Design one half of a split track wheel; two identical halves stand back to back on each hub. Measure from the track's middle plane. The hub's seat is 69.94 mm across, and its 118 mm flange ends 16 mm from that plane. Six evenly spaced M10 screws and, midway between two of them, an 8 mm dowel sit on a 100 mm circle. The axle is 138 mm above ground, and belt and tread take 18 of that. The 100 mm wide belt has round teeth of 6 mm radius at 25.2 pitch, with its cords 3.9 mm outside the wheel. Within 26 mm of the middle plane a smooth path fills the belt to 6.5 mm inward. On the plane itself stand guide lugs, 14 wide and 14 high. Peak torque is 300 Nm, in mud and grit. The robots need 240 halves a year.

The axle height leaves a wheel radius of 138 − 18 = 120 mm. At the cords, 31 grooves give 2π × 123.9 / 31 = 25.1 mm of pitch, within half a percent of the belt's.

The rim follows the belt's inside. Its toothed band runs from 28 to 48 mm off the middle plane, 2 mm clear of the smooth path. Nearer in, the drum drops to a radius of 113, half a millimetre below that path. It stops 9 mm from the plane, so two halves leave an 18 mm gap for the 14 mm lugs.

The boss is 16 mm thick and reaches the hub's flange; the web beyond is 7 mm. Ten 44 mm holes lighten it and let mud out. At peak torque the screws must hold 300 / 0.05 = 6 kN by friction, 1 kN each.

The half is turned from C45, then grooved and drilled in one milling set-up. The dowel hole is thus in line with a groove, and the teeth of both halves agree.

The part in build123d (millimetres):

```python
"""Main wheel."""

import math
from math import cos, degrees, radians, sin, tan
from build123d import *

TRACK_W = 100
WHEEL_R, WHEEL_TEETH, WHEEL_PCD = 120, 31, 100
WHEEL_BOSS, WHEEL_WEB, WHEEL_HALF, NECK_R = 9, 16, 48, 58
WHEEL_DOWEL = (8, 40)
TRACK = dict(teeth=106, cord=3.9, tooth=6, thick=11, lug=7, lug_foot=28, lug_top=20, ply=(2, TRACK_W, 4))  # ply: the steel cords' layer, the belt's width, and the rubber over one edge
TOOTH_PLAY = 0.6
ROLLER_PATH_W = 52
CLEARANCE = {3: 3.4, 4: 4.5, 5: 5.5, 6: 6.6, 8: 9, 10: 11, 12: 13.5}


def polar(r, angle):
    return r * cos(radians(angle)), r * sin(radians(angle))


def ring(pcd, count=6, first=0):
    return [polar(pcd / 2, first + k * 360 / count) for k in range(count)]


def outline(points, plane=Plane.XY):
    """A face through corners (x, y), or (x, y, radius) where they are rounded."""
    corners, edges = [], []
    for before, here, after in zip(points[-1:] + points[:-1], points, points[1:] + points[:1]):
        p = Vector(*here[:2])
        if len(here) < 3 or not here[2]:
            corners.append([p])
            continue
        a, b = (Vector(*before[:2]) - p).normalized(), (Vector(*after[:2]) - p).normalized()
        half = math.acos(a.dot(b)) / 2
        corners.append([p + a * (here[2] / tan(half)), p + (a + b).normalized() * (here[2] / sin(half) - here[2]), p + b * (here[2] / tan(half))])
    for here, after in zip(corners, corners[1:] + corners[:1]):
        if len(here) == 3:
            edges.append(Edge.make_three_point_arc(*here))
        if (after[0] - here[-1]).length > 1e-6:
            edges.append(Edge.make_line(here[-1], after[0]))
    return facing(edges, plane)


def facing(edges, plane=Plane.XY):
    face = Face(Wire(edges))
    return plane.location * (face if face.normal_at().Z > 0 else -face)


def chamfered(points):
    """Corners (radius, z), or (radius, z, chamfer), as plain corners."""
    plain = []
    for before, here, after in zip(points[-1:] + points[:-1], points, points[1:] + points[:1]):
        for other in (before, after) if len(here) > 2 else (None,):
            share = here[2] / math.dist(here[:2], other[:2]) if other else 0
            plain.append(tuple(here[k] + share * ((other or here)[k] - here[k]) for k in (0, 1)))
    return plain


def half_section(points):
    return outline(chamfered(points), Plane.XZ)


def groove_arcs(radius, teeth, tooth, tip=1.5):
    """One pitch of a belt wheel as three-point arcs: rounded tip, groove on +x, rounded tip, land."""
    r = tooth + TOOTH_PLAY
    spread = degrees(math.acos((radius**2 + (radius - tip) ** 2 - (r + tip) ** 2) / (2 * radius * (radius - tip))))
    middle, centre, top = Vector(radius, 0), Vector(*polar(radius - tip, spread)), Vector(*polar(radius, spread))
    flank = middle + (centre - middle).normalized() * r
    crest = centre + (flank + top - centre * 2).normalized() * tip
    below = lambda p: Vector(p.X, -p.Y)
    return [(below(top), below(crest), below(flank)), (below(flank), Vector(radius - r, 0), flank), (flank, crest, top),
            (top, Vector(*polar(radius, 180 / teeth)), Vector(*polar(radius, 360 / teeth - spread)))]


def grooves(radius, teeth, tooth, z):
    """What the cutter takes from a belt wheel's rim."""
    arcs = groove_arcs(radius, teeth, tooth)[:3]
    a, b, out = arcs[0][0], arcs[2][2], Vector(3, 0)
    groove = facing([*(Edge.make_three_point_arc(*arc) for arc in arcs), Edge.make_line(b, b + out), Edge.make_line(b + out, a + out), Edge.make_line(a + out, a)])
    return [Pos(0, 0, z) * Rot(0, 0, k * 360 / teeth) * groove for k in range(teeth)]


def holes(points, d, z=0, depth=None, plane=Plane.XY):
    """Holes into the part being built, down from the plane: through, or blind with the drill's point."""
    with Locations(*(plane.location * Pos(x, y, z) for x, y in points)):
        if depth:
            add(Solid.revolve(half_section([(0, 0), (0, -depth - 0.3 * d), (d / 2, -depth), (d / 2, 0)]), 360, Axis.Z), mode=Mode.SUBTRACT)
        else:
            Hole(d / 2)


WHEEL_SCREWS, DOWEL_AT = ring(WHEEL_PCD, 6, 30), (WHEEL_PCD / 2, 0)  # the dowel stands in line with a groove
WHEEL_DRUM_R, WHEEL_TEETH_FROM = WHEEL_R - TRACK["tooth"] - 1, ROLLER_PATH_W / 2 + 2
MAIN_WHEEL = [(35, 0, 0.5), (NECK_R, 0, 0.5), (NECK_R, WHEEL_BOSS), (WHEEL_DRUM_R, WHEEL_BOSS, 1), (WHEEL_DRUM_R, WHEEL_TEETH_FROM), (WHEEL_R, WHEEL_TEETH_FROM, 1), (WHEEL_R, WHEEL_HALF, 1),
              (110, WHEEL_HALF, 1), (110, WHEEL_WEB), (35, WHEEL_WEB, 0.5)]
WHEEL_HOLES, WHEEL_HOLE_D = ring(168, 10), 44

with BuildPart() as wheel:
    revolve(half_section(MAIN_WHEEL), Axis.Z)
    extrude(grooves(WHEEL_R, WHEEL_TEETH, TRACK["tooth"], 0), WHEEL_HALF, mode=Mode.SUBTRACT)
    holes(WHEEL_SCREWS, CLEARANCE[10])
    holes([DOWEL_AT], WHEEL_DOWEL[0] + 0.1)
    holes(WHEEL_HOLES, WHEEL_HOLE_D)

result = wheel.part
```
